Four of these join the floor of a small tracked robot to its two upright sides. Taking the corner where the two faces would meet as datum, the floor's top face and the side's inner face stand at 90 degrees. The floor's edge stops 7.5 mm short of the side. Each takes one M3 x 16 screw, 17 mm from the corner, through 2 mm of sheet. Both screws point into the corner's inside and end in an 11 mm washer and a lock nut. The holes must locate, since nothing else squares the frame.

The wheels stand outside the frame. When one rides over a sill, a single bracket can see 20 N upward at the side's inner face, together with 420 N mm that tilts the side the same way. Indoor use, with knocks. Yearly need: 8,000.

The worst section is at the floor screw's hole, where the moment is 20 x 17 + 420 = 760 N mm. A strip 16 mm wide and 1.5 mm thick keeps 12.8 mm beside a 3.2 mm hole, which is 4.8 mm³ and about 160 MPa. Stainless steel 304 yields above 200 MPa and needs no coating.

At 8,000 a year a progressive die pays its way. It pierces, notches, bends and parts the bracket, and repeats the hole positions that square the frame. The 3.2 mm holes leave M3 screws only 0.2 mm of play.

Both legs are 25 mm long with round ends of 8 mm radius about the holes, wide enough to back the 11 mm washers. The bend has a 1.5 mm inside radius, equal to the thickness.

The part in CadQuery (millimetres):

```python
"""Angle bracket. The outer corner lies along x; the foot runs along -y, the upright along z."""

import cadquery as cq

M3_CLOSE = 3.2
BRACKET_LEG, BRACKET_W, BRACKET_T, BRACKET_BEND_R = 25, 16, 1.5, 1.5
BRACKET_EYE = BRACKET_LEG - BRACKET_W / 2  # from the outer corner to each hole

bracket = (
    cq.Workplane("YZ")
    .polyline([(0, 0), (0, BRACKET_EYE), (-BRACKET_T, BRACKET_EYE), (-BRACKET_T, BRACKET_T), (-BRACKET_EYE, BRACKET_T), (-BRACKET_EYE, 0)])
    .close()
    .extrude(BRACKET_W / 2, both=True)
    .edges(cq.selectors.NearestToPointSelector((0, -BRACKET_T, BRACKET_T)))
    .fillet(BRACKET_BEND_R)
    .edges(cq.selectors.NearestToPointSelector((0, 0, 0)))
    .fillet(BRACKET_BEND_R + BRACKET_T)
)

foot = cq.Workplane("XY", origin=(0, -BRACKET_EYE, 0))
upright = cq.Workplane("XZ", origin=(0, 0, BRACKET_EYE))
for eye in (foot, upright):
    bracket = bracket.union(eye.circle(BRACKET_W / 2).extrude(BRACKET_T))
    bracket = bracket.cut(eye.circle(M3_CLOSE / 2).extrude(BRACKET_T))

result = bracket
```
